Requirements for the lower part of a 35 mm joystick ball, measured from the ball's centre:

- It closes an upper shell that ends 7 mm below the centre, 32.1 mm across outside. The shell's bore is 29.2 mm there and narrows slightly upwards. The two are joined for good and must line up without a step.
- It screws onto a steel shaft with an M6 thread, 9.5 mm long. The shaft's 9 mm shoulder bears 16.5 mm below the centre.
- Players take the ball off and on many times, and it is fitted with thread locker.
- 150 N acts sideways at the ball's centre.
- The finished ball is to look like polished gold and weigh little.

Yearly need: 20,000.

A thread cut in plastic would not last through many changes of ball. I mould this part in ABS round a brass M6 insert, 10 mm long, held on a pin in the mould. ABS also welds to the upper shell and takes the metallised finish.

The bowl has the ball's 3 mm wall. It is cut flat 16.5 mm below the centre, which gives the shaft's shoulder a face 11.7 mm across, with the insert's end in it. Round the insert stands a 12.6 mm stud, 2.8 mm thick at the side and closed by 2 mm on top.

If the insert alone took the sideways load, 150 N and 150 x 11.5 = 1,725 N mm about its middle would press about 17 MPa into the ABS. The tightened shoulder relieves it.

The usual liquid thread locker is a danger to this part. It can crack ABS under tension, and the ABS round the insert is in tension from its own shrinkage. Liquid squeezed out at the shoulder would reach it. I therefore choose a locker that is brushed on the shaft's thread and dries there to a soft film before the ball is screwed on. The film lasts for several changes of ball and is then brushed on anew, and again left to dry.

At the joint, a lip 29 mm across rises 2.5 mm into the upper shell. It centres the two while they are spin-welded, with 0.1 mm of play all round.

The face outside the lip stands 0.5 mm above the finished seam, and the weld is stopped when it has melted that much away. From a face at the finished height, a weld that takes 0.5 mm would leave the ball that much too short, with a step of about 0.2 mm at the seam. The added height follows the ball's curve, so the outsides meet flush whichever shell melts more. The lip stands 2 mm above the raised face and reaches its full 2.5 mm into the upper shell as the weld sinks. The weld's bead is then trimmed and polished flush before the ball is metallised.

CAD program (CadQuery, mm):

```python
"""Ball base."""

from math import radians, sqrt, tan
import cadquery as cq

FINE_DRAFT = 0.5
BALL_D = 35
BALL_WALL, BALL_SEAM, BALL_FLAT, BALL_INSERT = 3, 7, 16.5, 10  # a hollow ball of two welded shells
BALL_MELT = 0.5  # height that the spin weld melts away
THREAD_D = 6


def lean(height, angle=FINE_DRAFT):
    return height * tan(radians(angle))


def level(z):
    return cq.Workplane("XY", origin=(0, 0, z))


def turned(*points):
    """A solid of revolution about z from its (radius, height) outline."""
    return cq.Workplane("XZ").polyline(points).close().revolve(360, (0, 0, 0), (0, 1, 0))


def post(d, root, tip):
    """A drafted post or core pin between two heights, d across at its tip."""
    return turned((0, tip), (d / 2, tip), (d / 2 + lean(abs(root - tip)), root), (0, root))


BALL_R, BALL_INSIDE = BALL_D / 2, BALL_D / 2 - BALL_WALL

face = BALL_MELT - BALL_SEAM  # height of the welding face as moulded
mouth = sqrt(BALL_INSIDE ** 2 - face ** 2)
base = (
    cq.Workplane("XY")
    .sphere(BALL_R)
    .cut(cq.Workplane("XY").sphere(BALL_INSIDE))
    .intersect(level(-BALL_FLAT).rect(2 * BALL_D, 2 * BALL_D).extrude(BALL_FLAT + face))
    .union(turned((mouth, face), (BALL_INSIDE, face), (BALL_INSIDE - 0.1, 2.5 - BALL_SEAM), (mouth + 0.1, 2.5 - BALL_SEAM)))  # locating lip
    .union(post(12.6, -BALL_INSIDE - 0.5, BALL_INSERT + 2 - BALL_FLAT))
    .cut(level(-BALL_FLAT).circle((THREAD_D + 1) / 2).extrude(BALL_INSERT))  # moulded round the M6 insert
)

result = base
```
